- Bracket on a fire nozzle. It carries a camera on one side, and on the other the actuator that slides the nozzle's pattern sleeve.
- Datum: the nozzle's axis, at a shoulder; z toward the jet, x sideways, y up, in mm.
- The nozzle is Ø96 ahead of the shoulder and Ø112 behind it. Its sleeve, Ø108, comes back to z = 18.
- Camera, 0.6 kg: its foot lies against the rear side, with M6 threads at (132, 0) and (172, 0). Its body passes above, with its underside at y = 15.
- Actuator: stands on the front side, M6 threads at (−108, −6) and (−108, −40). Its rod, at (−108, 0), pushes and pulls with 800 N, 1,200 at peak.
- The bracket must come off without marking the nozzle.
- Water spray and vibration; 120 a year.

Both mounting faces lie square to the nozzle's axis, so one flat plate can hold camera and actuator. It is laser-cut from 15 mm 6061-T6 and anodised. The sleeve leaves 18 mm, so 3 mm stay free.

A slit collar, Ø118 outside and bored Ø96.3, clamps the nozzle with one M6 screw across a 3 mm slit. Nothing is drilled into the nozzle. When the actuator pushes the sleeve forward, the collar leans on the shoulder. When it pulls, the clamp's friction alone holds, so the screw's torque matters and should be tested.

The actuator's wing is about 50 mm deep where it leaves the collar. There the peak force bends it with 1,200 N × 49 mm, about 32 MPa.

The camera's wing is 26 mm deep. Its upper edge stops at y = 12, which keeps 3 mm to the camera's body. Screws pass through Ø6.6 holes into camera and actuator.

The model, in CadQuery:

```python
"""Camera arm."""

import cadquery as cq

BODY_D = 96
CLAMP_T = 15
ACTUATOR_X = -108
ACTUATOR_SCREWS = (-6, -40)
CAMERA_SCREWS = (132, 172)
CLEAR = {3: 3.4, 4: 4.5, 5: 5.5, 6: 6.6, 8: 9, 10: 11, 12: 13.5, 16: 16.5, 22: 22.5}

CLAMP_BOLT = (14, 64, CLAMP_T / 2)

camera_bar = (
    cq.Workplane("XY")
    .polyline([(40, -14), (192, -14), (192, 12), (40, 12)])
    .close()
    .extrude(CLAMP_T)
    .edges("|Z and >X")
    .fillet(6)
)

actuator_bar = (
    cq.Workplane("XY")
    .polyline([
        (-40, 16),
        (ACTUATOR_X - 16, 10),
        (ACTUATOR_X - 16, -54),
        (ACTUATOR_X + 16, -54),
        (-40, -24),
    ])
    .close()
    .extrude(CLAMP_T)
    .edges("|Z and (<X or <Y)")
    .fillet(8)
)

clamp_lug = (
    cq.Workplane("XY")
    .center(0, 58)
    .rect(28, 30)
    .extrude(CLAMP_T)
    .edges("|Z")
    .fillet(3)
)

bore = cq.Workplane("XY").circle((BODY_D + 0.3) / 2).extrude(CLAMP_T)
slit = cq.Workplane("XY").center(0, 60).rect(3, 40).extrude(CLAMP_T)
screws = (
    cq.Workplane("XY")
    .pushPoints([(x, 0) for x in CAMERA_SCREWS] + [(ACTUATOR_X, y) for y in ACTUATOR_SCREWS])
    .circle(CLEAR[6] / 2)
    .extrude(CLAMP_T)
)
bolt_clearance = cq.Workplane("YZ", origin=CLAMP_BOLT).circle(CLEAR[6] / 2).extrude(-14)
bolt_thread = cq.Workplane("YZ", origin=CLAMP_BOLT).workplane(offset=-14).circle(6 / 2).extrude(-14)

arm = (
    cq.Workplane("XY")
    .circle(59)
    .extrude(CLAMP_T)
    .union(camera_bar)
    .union(actuator_bar)
    .union(clamp_lug)
    .cut(bore)
    .cut(slit)
    .cut(screws)
    .cut(bolt_clearance)
    .cut(bolt_thread)
)

result = arm
```
